A deep-sea camera looks out through a round sapphire window in the end cap of its housing. Something has to keep the window in its seat; the sea does so at depth, but not on deck.

- Window: 70 mm across, 18 thick. Its outer face stands 0.2 mm proud of the cap.
- Under it lies an O-ring of 2.5 mm cord, which must stay squeezed to 1.9 mm.
- The cap is 120 mm across, with four M4 threads, 9 mm deep, on a 42 mm radius at 0, 90, 180 and 270 degrees. M4 × 12 screws are in stock.
- The cap's own screws have 7 mm heads on a 55 mm radius, midway between those threads, and must stay reachable.
- The camera sees through a 44 mm opening behind the window and looks outward at a widening angle.
- Sapphire chips if metal bears on its edge.
- Two a year, in seawater.

A metal retainer could chip the sapphire's edge, so this one is a flat acetal ring, routed from 5 mm sheet.

At depth the sea pushes the window onto its seat, so the ring only has to hold the O-ring's squeeze. It laps 5 mm over the glass all round, which leaves a 60 mm opening, well outside the 44 mm one that the camera looks through. Because the glass stands 0.2 mm proud, the screws press the ring on the glass before it meets the cap.

Four 4.5 mm holes sit on the 42 mm radius. With 5 mm of ring, an M4 × 12 screw enters the cap by almost 7 mm of the 9 available. The outside radius is 49 mm; the heads of the cap's own screws begin at 51.5, so the cap can be taken off with its window in place.

The model, in build123d:

```python
"""Window ring."""

import math
from build123d import *

WINDOW_R = 35
RING_T = 5
RING_SCREW_R = 42
CLEAR = {3: 3.4, 4: 4.5, 5: 5.5, 6: 6.6, 8: 9, 10: 11}


def polar(r, angle):
    return (r * math.cos(math.radians(angle)), r * math.sin(math.radians(angle)))


def ring_of(r, count, start=0):
    return [polar(r, start + 360 * k / count) for k in range(count)]


def pierce(d, places):
    with Locations(*places):
        Circle(d / 2, mode=Mode.SUBTRACT)


with BuildPart() as ring:
    with BuildSketch():
        Circle(RING_SCREW_R + 7)
        pierce(2 * WINDOW_R - 10, [(0, 0)])
        pierce(CLEAR[4], ring_of(RING_SCREW_R, 4))
    extrude(amount=RING_T)

result = ring.part
```
